- In a welding fixture, a clamp finger slides forward and wedges itself onto a steel angle. This part keeps the finger down and straight.
- Finger: 25 wide, 19.8 high, sliding 0.1 mm above a steel base plate.
- Datum: the stop face toward which the finger pushes. The base plate has two M6 threads 76 mm from it, 18.5 to either side of the finger's middle.
- Room: from 62 to 90 mm from the stop face, and 27 mm to either side of the middle, since a welding nozzle passes close by.
- Load: the wedge lifts the finger's nose, which presses up on this part's front edge with up to 3,400 N when friction is nil.
- Spatter lands here. Eight per machine, 320 a year.

The finger wants to rear up, so I bridge it with a solid steel block, 24 long, 52 wide and 30 high. A slot is milled from below, 25.2 wide and 20 high, which leaves the finger 0.1 mm on each side and above.

That leaves a 10 mm roof. If only its front half carried the 3,400 N over the 25 mm span, the stress would be about 54 MPa. The load acts at the front edge, twice as far from the rear edge as the screws are, so each of the two M6 screws holds about 3,400 N, well within its strength.

The screw heads are sunk 7 mm, so nothing stands up to catch the nozzle. The width of 52 just takes the counterbores and stays 1 mm inside the room on each side.

The model, in FreeCAD:

```python
"""Finger keeper. x = 0 is the line of its two screws, 76 from the stop face; y = 0 is the finger's middle; z = 0 is the top of the base plate."""

import FreeCAD as App
import Part
from FreeCAD import Vector

DOWN = Vector(0, 0, -1)


def row(count, pitch):
    """Evenly spaced places about 0."""
    return [(k - (count - 1) / 2) * pitch for k in range(count)]


CLEAR = {3: 3.4, 4: 4.5, 5: 5.5, 6: 6.6, 8: 9, 10: 11, 12: 13}  # ISO 273
COUNTERBORE = {4: 8, 5: 10, 6: 11, 8: 15}
FINGER_W = 25
FINGER_H = 19.8
KEEPER_L = 24
KEEPER_W = 52
KEEPER_H = 30
KEEPER_SCREWS = row(2, 37)
KEEPER_SUNK = 7
KEEPER_PLAY = 0.1


def block(xs, ys, zs):
    """A box between two values on each axis; one number is a width about 0."""
    spans = [sorted(s) if isinstance(s, (tuple, list)) else (-s / 2, s / 2) for s in (xs, ys, zs)]
    return Part.makeBox(*(high - low for low, high in spans), Vector(*(low for low, _ in spans)))


def drill(d, spots, way, depth):
    """Holes from spots along way."""
    return [Part.makeCylinder(d / 2, depth, spot, way) for spot in spots]


def counterbore(m, spots, way, depth, sunk):
    return drill(COUNTERBORE[m], spots, way, sunk) + drill(CLEAR[m], spots, way, depth)


part = block(KEEPER_L, KEEPER_W, (0, KEEPER_H))
part = part.cut(block(KEEPER_L, FINGER_W + 2 * KEEPER_PLAY, (0, FINGER_H + 2 * KEEPER_PLAY)))
for tool in counterbore(6, [Vector(0, y, KEEPER_H) for y in KEEPER_SCREWS], DOWN, KEEPER_H, KEEPER_SUNK):
    part = part.cut(tool)

result = part.removeSplitter()
Part.show(result)
```
